Two driven wheels carry an indoor robot over carpet, tile and 10 mm door thresholds, and this part is the tread of one of them. The axle stands 82.5 mm above the floor; the aluminium wheel shell is 45 mm wide with its cover, tapers from 138 mm at the cover's joint to 136.6 mm near the other face, where a 2 mm chamfer ends it, and has twelve lugs 18 mm long, which taper from 8 mm wide and 2.5 mm high at that joint to 6.1 mm and 1.9 mm, while the cover, a 4 mm thick disc of up to 137.8 mm, must still come off. Each wheel normally carries 127 N, at worst 295 N, with up to 12 N m of torque; the wheel turns in a 54 mm wide opening, must leave no marks, and 2,000 are needed a year.

The axle height fixes the outside at 165 mm, which leaves 13.5 mm of rubber over the shell. That is enough for a solid tread, and a solid tread cannot go flat in a corridor. I choose a grey, non-marking natural rubber.

The rubber is pressed and vulcanised directly onto the primed shell, so there is no tyre to fit and no glue line. It also flows round the lugs. If the bond should fail, 12 N m at 69 mm is 174 N, or 14.5 N a lug; on about 40 mm² of tapered flank that is only 0.36 MPa.

The tread is 45 mm wide, as wide as the hub, and leaves 4.5 mm a side in the opening. Over the last 4 mm its bore opens to between 138.2 and 138.4 mm, so it covers the removable disc without sticking to it. Both outer edges are rounded by 7 mm.

The part in CadQuery (millimetres):

```python
"""Tyre. Vulcanised onto the shell, and round its lugs.
Drawn lying down: the axle runs along z, the middle of the tread is at z = 0, and the cover's side is below."""

from math import radians, tan
import cadquery as cq

DRAFT = 1
WHEEL_D = 165
WHEEL_W = 45
TYRE_EDGE_R = 7
HUB_D = 138
HUB_WALL = 4
LUGS, LUG, LUG_DRAFT = 12, (8, 2.5, 18), 3  # key the tread to the rim: width, height, length


def slope(length, angle=DRAFT):
    return length * tan(radians(angle))


HUB_JOINT_Z = HUB_WALL - WHEEL_W / 2  # where cover and shell meet
HUB_TOP_D = HUB_D - 2 * slope(WHEEL_W / 2 - HUB_JOINT_Z)
HUB_DRUM = [(HUB_TOP_D - 4, WHEEL_W / 2), (HUB_TOP_D + 2 * slope(2), WHEEL_W / 2 - 2)]


def lugs():
    width, height, length = LUG
    outline = cq.Sketch().rect(2 * height, width).vertices().fillet(1.5)
    key = cq.Workplane("XY").placeSketch(outline).extrude(length, taper=LUG_DRAFT).val()
    return (
        cq.Workplane("XY", origin=(0, 0, HUB_JOINT_Z))
        .polarArray(HUB_D / 2, 0, 360, LUGS)
        .eachpoint(lambda loc: key.moved(loc))
    )


half = WHEEL_W / 2
bore = [*HUB_DRUM, (HUB_D, HUB_JOINT_Z), (HUB_D + 0.2, HUB_JOINT_Z), (HUB_D + 0.4, -half)]
tyre = (
    cq.Workplane("XZ")
    .polyline([(WHEEL_D / 2, -half), (WHEEL_D / 2, half), *[(d / 2, z) for d, z in bore]])
    .close()
    .revolve(360, (0, 0, 0), (0, 1, 0))
    .edges("%CIRCLE")
    .edges(cq.selectors.RadiusNthSelector(-1))
    .fillet(TYRE_EDGE_R)
    .cut(lugs())
)

result = tyre
```
